- Job: hold a hot vacuum tube, 76.1 mm outside, down in its saddle, so that the tube is fixed here and grows toward its far end.
- Datum: the tube's axis, which is level. The saddle is a 10 mm plate square to the axis, with a half-round seat for the tube. Its top edges lie 1 mm below the axis. Each has an M6 thread 16 mm deep, 62 mm to the side.
- During installation the tube is slid into line first and gripped afterwards.
- Load along the tube: up to 0.5 × 45 × 9.81 = 220 N of friction from the 45 kg line (an estimate), and 0.101 × π/4 × 55² = 240 N of air pressure over its 55 mm end seal.
- Surroundings: a 700 °C furnace ends close by. Along the tube, 34 mm is free on each side of the saddle's middle.
- Quantity: 25 a year.

A cap that touched the saddle would stop the screws before the tube was gripped. This one ends 1 mm above the axis, which leaves 2 mm between its feet and the saddle, so all the screw force goes into the tube.

It is laser cut from 15 mm plate in 304, which needs no paint beside the furnace. The cut gives the 76.1 mm seat and the outline together; only two 6.6 mm holes are then drilled down through the feet.

- **Grip:** the tube is held above and below. At a friction of 0.2, resisting 460 N takes 460 / (2 × 0.2) = 1,150 N, or 575 N a screw, which is little for an M6.
- **Arch:** it is 8 mm thick round the tube.
- **Feet:** they are 11 mm thick, with flat tops 12 mm above the axis. An M6 × 25 screw then has 12 mm in the saddle's thread.

CAD program (OpenSCAD, mm):

```openscad
// Anchor cap. Stands clear of its saddle, so that the screws clamp the tube.
// Drawn lying flat: the tube's axis is z, and y points up as fitted.

$fn = 192;

PYRO_D = 76.1;
SADDLE_CAP_T = 15;
CAP_SCREW_Y = [98, 62];
CLEAR_6 = 6.6;

d = PYRO_D;
foot = 1;
screw = CAP_SCREW_Y[1];
rise = 0;

half = SADDLE_CAP_T / 2;
eps = 0.01;

module profile() {
    difference() {
        union() {
            circle(r = min(d / 2 + rise + 8, screw - 5));
            square([2 * screw + 20, 24], center = true);
        }
        translate([-screw - 10 - eps, -screw])
            square([2 * screw + 20 + 2 * eps, screw + foot]);
        translate([0, rise])
            circle(d = d);
    }
}

difference() {
    translate([0, 0, -half])
        linear_extrude(height = SADDLE_CAP_T)
            profile();
    for (x = [-screw, screw])
        translate([x, -1, 0])
            rotate([-90, 0, 0])
                cylinder(d = CLEAR_6, h = 13 + eps);
}
```
